This plate closes the underside of a small quadcopter frame. It clamps four arm roots from below and carries the nose. Datum: frame centre, x right, y forward, in mm.

- Arm screws, M3, heads below: (±24.5, 17.5), (±4, 13.5), (±21, −19.5), (±4, −14). They must hold a knocked arm true.
- Standoffs, 5 across, M3, on top: (±12, 70) and (±12, 30).
- Two upright camera plates, 2 thick, centred on (±12, 50). Each has a tab 12 long and 1.9 high, and mustn't rattle.
- Screws above the arms, on squares of 30.5 and 20 round the centre, need a 2 mm hex key from below.
- A cable tie passes at (±21.5, 6).

At full thrust each rear root presses down with about 70 N. Schools break these frames, so it must be cheap and light. We need 1,200 a year.

The plate must be cheap, flat and full of accurate holes, so it is routed from 2.5 mm phenolic sheet, with no tooling to pay for.

The arm screws get 3.1 mm holes, close on the thread, so that a knocked arm can shift little. Standoff and hex key holes are 3.2 mm, which a 2 mm key passes.

The slots for the camera plates are 2.05 mm wide, and 13.6 mm long over their round ends. Those ends meet the corners of the 12 mm tab, so the plate has no play lengthwise and 0.05 mm across. The 1.9 mm tab stays inside the thickness. About 3 mm of material remains outside each slot.

Between the slots nothing bears on the plate, so a window 13 mm wide saves mass and leaves ribs of 4.5 mm. Nothing mates behind the rear arm screws, and the plate ends there, about 105 mm from its nose. A 2 mm slot in each shoulder takes the tie.

The model, in CadQuery:

```python
"""Bottom plate."""

import math

import cadquery as cq

NOSE_POST = (12, 70)
CAGE_POST = (12, 30)
FRONT_NUT, REAR_NUT = (24.5, 17.5), (21, -19.5)
FRONT_INNER_NUT, REAR_INNER_NUT = (4, 13.5), (4, -14)  # at the roots' ends, far from the outer ones
STACK, SMALL_STACK = 30.5, 20  # the standard squares of flight controllers
BOTTOM_T = 2.5
CHEEK_T = 2
M3_HOLE = 3.2
CLAMP_HOLE, CLAMP_MOUTH = 3.1, 3.7  # close on the arm screws, so that a knocked arm stays true
WAIST = [(31.5, 14, 3), (22, 2.5, 10), (22, -8, 12), (28, -20.5, 4)]
TIE_SLOT, TIE_SLOT_W = ((20.5, 5), (22.5, 7.5)), 2
BOTTOM_NOSE = [(5, 69, 4), (9, 73.5, 2), (16, 73.5, 3.5), (16, 39, 10)]  # front edge
BOTTOM_TAIL = [(21, -29, 2), (12, -26, 6), (0, -32, 8)]
NOSE_WINDOW = [(0, 41, 2), (6.5, 49, 3), (6.5, 63, 2.5)]
CAGE_W = 22  # takes 19 and 20 wide micro cameras with spacers
CHEEK_Y = (NOSE_POST[1] + CAGE_POST[1]) / 2
CHEEK_X = (CAGE_W + CHEEK_T) / 2
TAB_SLOT_L, TAB_SLOT_W = 13.6, CHEEK_T + 0.05  # the round ends meet the tab's corners


def pair(*points):
    """Each point and its mirror image, left first."""
    return [(side * x, y) for x, y in points for side in (-1, 1)]


def square(side, y=0):
    return pair((side / 2, y + side / 2), (side / 2, y - side / 2))


def both_sides(half):
    """A whole outline from its right half."""
    corners = half + [(-x, y, r) for x, y, r in reversed(half) if x]
    return [(x, y, r) for x, y, r in corners if x or r]


def shape(corners):
    """The plate inside straight lines from corner to corner, each corner rounded by its radius."""
    plate = cq.Workplane("XY").polyline([(x, y) for x, y, _ in corners]).close().extrude(BOTTOM_T)
    for x, y, r in corners:
        plate = plate.edges(cq.selectors.NearestToPointSelector((x, y, BOTTOM_T / 2))).fillet(r)
    return plate


def slot(ends, width):
    """A slot between two centres, and its mirror image."""
    (x0, y0), (x1, y1) = ends
    length = math.hypot(x1 - x0, y1 - y0) + width
    angle = math.degrees(math.atan2(y1 - y0, x1 - x0))
    return (
        cq.Workplane("XY")
        .pushPoints([((x0 + x1) / 2, (y0 + y1) / 2)])
        .slot2D(length, width, angle)
        .extrude(BOTTOM_T)
        .mirror("YZ", union=True)
    )


def tab_slots():
    """The slots in which the camera plates stand."""
    return (
        cq.Workplane("XY")
        .pushPoints(pair((CHEEK_X, CHEEK_Y)))
        .slot2D(TAB_SLOT_L, TAB_SLOT_W, 90)
        .extrude(BOTTOM_T)
    )


ARM_NUTS = pair(FRONT_NUT, FRONT_INNER_NUT, REAR_NUT, REAR_INNER_NUT)
FRONT_POSTS = pair(NOSE_POST, CAGE_POST)

result = (
    shape(both_sides(BOTTOM_NOSE + WAIST + BOTTOM_TAIL))
    .cut(shape(both_sides(NOSE_WINDOW)))
    .cut(slot(TIE_SLOT, TIE_SLOT_W))
    .cut(tab_slots())
    .copyWorkplane(cq.Workplane("XY", origin=(0, 0, BOTTOM_T)))
    .pushPoints(FRONT_POSTS + square(STACK) + square(SMALL_STACK))
    .hole(M3_HOLE)
    # seen from below, x and y change places
    .copyWorkplane(cq.Workplane("YX"))
    .pushPoints([(y, x) for x, y in ARM_NUTS])
    .cskHole(CLAMP_HOLE, CLAMP_MOUTH, 90)
)
```
